In an opening current transformer, one core half floats and must be pressed onto the other. You are designing the spring behind it.

Datum: ring centre, y outward through the middle of the floating half, mm, ring shut.
- The coil offers a 2 wide rib at (0, 49).
- Behind it is the housing's wall: an arc of about R51.7, with a flat at y 51.2 over the middle.
- Two ribs on the wall, with inner faces at x ±20.3, can locate the spring. Along the ring's axis there is 23 of room.
- Force with the ring shut: 40 to 60 N.
- When the ring opens, the coil moves 1.5 inward and must still be pushed.
- Damp nylon can take a further 1.9 off the spring's compression when shut; at least 10 N must remain.

It can't be reached after assembly. 20,000 a year.

There is about 2 mm of height behind the rib but 40 mm of length, which suits a leaf better than coils. Stamped 301 spring strip gives the strength and doesn't rust.

The leaf is 0.4 mm thick, 21 mm wide and 39.5 mm long. Its crown rests on the coil's rib and its two tips on the curved wall, just inside the locating ribs. Shallow bends, 5° and 15° as fitted, at 2 mm radius, let it follow the wall.

As a beam on its tips it gives about 16 N/mm. It is formed to be bent 3 mm when the ring is shut: 47 N. With the ring open about 24 N remain, and with damp nylon about 17 N. The stress at the crown is 47 x 39.5 / 4 / 0.56 = 830 MPa, which calls for hard-rolled strip.

CAD program (CadQuery, mm):

```python
"""Leaf spring. A bowed leaf: its crown bears on the coil's rib and its tips on the housing's wall, between two ribs.

The origin is where the crown meets the coil's rib, at (0, 49) from the ring centre; y points outward.
"""

from math import copysign, cos, radians, sin

import cadquery as cq

LEAF_T, LEAF_W, LEAF_CROWN, LEAF_R = 0.4, 21, 2, 2
LEAF_LEGS = [(5, 6), (-15, 12.2)]  # bend and length, from the crown outward, as fitted


def on_bend(centre, radius, heading):
    return centre[0] + radius * sin(heading), centre[1] - radius * cos(heading)


# Follow the middle of the leaf, noting start, middle and end of each bend on both faces
x, y, heading = LEAF_CROWN / 2, LEAF_T / 2, 0.0
lower, upper = [], []
for angle, length in LEAF_LEGS:
    radius = copysign(LEAF_R + LEAF_T / 2, angle)
    centre = (x - radius * sin(heading), y + radius * cos(heading))
    turn = radians(angle)
    headings = (heading, heading + turn / 2, heading + turn)
    lower.append([on_bend(centre, radius + LEAF_T / 2, h) for h in headings])
    upper.append([on_bend(centre, radius - LEAF_T / 2, h) for h in headings])
    heading += turn
    x, y = on_bend(centre, radius, heading)
    x, y = x + length * cos(heading), y + length * sin(heading)

dx, dy = -LEAF_T / 2 * sin(heading), LEAF_T / 2 * cos(heading)

# Half the leaf, from the crown out along the lower face and back along the upper
half = cq.Workplane("XY").moveTo(0, 0)
for start, middle, end in lower:
    half = half.lineTo(*start).threePointArc(middle, end)
half = half.lineTo(x - dx, y - dy).lineTo(x + dx, y + dy)
for start, middle, end in reversed(upper):
    half = half.lineTo(*end).threePointArc(middle, start)
half = half.lineTo(0, LEAF_T).close().extrude(LEAF_W / 2, both=True)

result = half.mirror("YZ", union=True)
```
